Four supports carry the upper frame of a research car, with its computer and the user's 1 kg load, above the chassis plate. Design the support; 400 are made a year.

- The chassis plate is 3 mm thick, with its upper face 10 mm above the floor. It has a countersunk M3 hole on the support's axis, open from below.
- The frame's underside is 79 mm above the floor. Two sheets of 1.52 mm lie there on each other, with M3 clearance holes on the same axis.
- A battery strap ends 6.1 mm from the axis of one support.
- When the car hits a wall, 2.3 kg above the supports is slowed at 53 m/s². That is 30 N sideways at the top of each.
- The frame comes off for service again and again: the supports' screws from below, and two more from above, which hold it to short posts over the axles. The 30 N leaves the help of those posts out.

The two faces fix the length at 69 mm. A round bar, faced and tapped at both ends on the lathe, needs no other work.

I take 8 mm aluminium 6061-T6, which leaves 2 mm beside the battery strap. With both ends held, 30 N gives 30 × 69/2 = 1.04 N m at each end. The tapped section has 49 mm³, so the stress is 21 MPa. The full face also gives the screw a wide foot against tilting.

The M3 threads are 7 mm deep. An 8 mm screw reaches 5 mm in through the chassis plate and the same through the two sheets, so it never bottoms. For service the lower screws and the two over the axles come out, and the 69 mm posts lift off with the frame. Both ends have a 0.3 mm chamfer.

CAD program (CadQuery, mm):

```python
"""Frame post, Z up; origin in the middle of its lower face, 10 mm above the floor. FLOOR is the chassis plate's upper face."""

import cadquery as cq

PITCH = {2: 0.4, 3: 0.5, 4: 0.7}
CHASSIS_Z, CHASSIS_T = 7, 3
FLOOR = CHASSIS_Z + CHASSIS_T
BRACE_Z = 62
BRACE_T = 2
BRACE_POST_H = 15
POST_D = 8
POST_THREAD = 7
DECK_Z = BRACE_Z + BRACE_T + BRACE_POST_H


def tap(body, end, depth, d=3):
    """A blind thread, with the tap drill two pitches deeper."""
    body = body.faces(end).workplane().hole(d, depth)
    return body.faces(end).workplane().hole(d - PITCH[d], depth + 2 * PITCH[d])


length = DECK_Z - FLOOR

post = (
    cq.Workplane("XY")
    .circle(POST_D / 2)
    .extrude(length)
    .edges("%CIRCLE")
    .chamfer(0.3)
)
post = tap(post, "<Z", POST_THREAD)
post = tap(post, ">Z", POST_THREAD)

result = post
```
